Two of these weights set the speed of a clockwork train by rubbing, dry, inside a brass cup of 20 mm bore and 6 mm depth. Each hangs on a leaf spring 3.5 mm wide whose outer face runs parallel to the axis, 4.15 mm from it. The leaf's hole for the weight's screw is 1.7 mm across and lies on its midline, 3 mm from the cup's floor. Pushed outward at the weight's middle, the leaf yields so that the weight's far edge moves 1 mm for 0.85 N. First contact should come at about 1,500 rpm, and running speed is 1,600. The weight must come off its leaf for adjustment. The maker needs 600 a year.

The shoe needs mass in little room, and must rub on brass without oil, so I take mild steel. A segment of a disc fills the space between leaf and cup: the arc has a 9.5 mm radius, the flat lies on the leaf, and the corners are rounded 0.8 mm. Cut by laser from 5 mm plate, it keeps 0.5 mm from the cup's floor and mouth.

At rest the gap is 0.5 mm, which the leaf closes at 0.5 × 0.85 = 0.43 N. The shoe weighs 2.5 g, 2.6 g with its screw, and its centre of mass then runs at 6.7 mm. At 1,500 rpm that gives 0.0026 × 0.0067 × 157² = 0.43 N, so contact comes where it should.

An M1.6 hole, tapped from the flat right through, takes the screw that holds the leaf.

The model, in build123d:

```python
"""Governor shoe."""

from build123d import *

ROTOR_FLAT = 4
BLADE_T = 0.15
SHOE_T = 5
SHOE_GAP = 0.5
CUP_R = 10
CUT = Mode.SUBTRACT


def side(y):
    """The x-z plane at y; it extrudes toward -y."""
    return Plane.XZ.offset(-y)


def outline(points, plane=Plane.XY):
    """A closed outline; a third number rounds that corner."""
    with BuildSketch(plane) as sketch:
        Polygon(*[p[:2] for p in points], align=None)
        for x, y, *radius in points:
            if radius:
                fillet(sketch.vertices().sort_by_distance((x, y, 0))[0], radius[0])
    return sketch.sketch


def half(profile):
    return outline(profile, Plane.XZ)


def drill(at, along, d, depth, point=False):
    """The room that a drill leaves, from at, to depth at its full diameter."""
    with BuildPart() as hole:
        revolve(half([(0, -0.6), (d / 2, -0.6), (d / 2, depth), (0, depth + 0.3 * d * point)]))
    return Plane(at, z_dir=along) * hole.part


with BuildPart() as shoe:
    with BuildSketch() as segment:
        Circle(CUP_R - SHOE_GAP)
        split(bisect_by=side(ROTOR_FLAT + BLADE_T), keep=Keep.BOTTOM)
        fillet(segment.vertices(), 0.8)
    extrude(amount=SHOE_T)
    add(drill((0, ROTOR_FLAT + BLADE_T, SHOE_T / 2), (0, 1, 0), 1.6, CUP_R), mode=CUT)

result = shoe.part
```
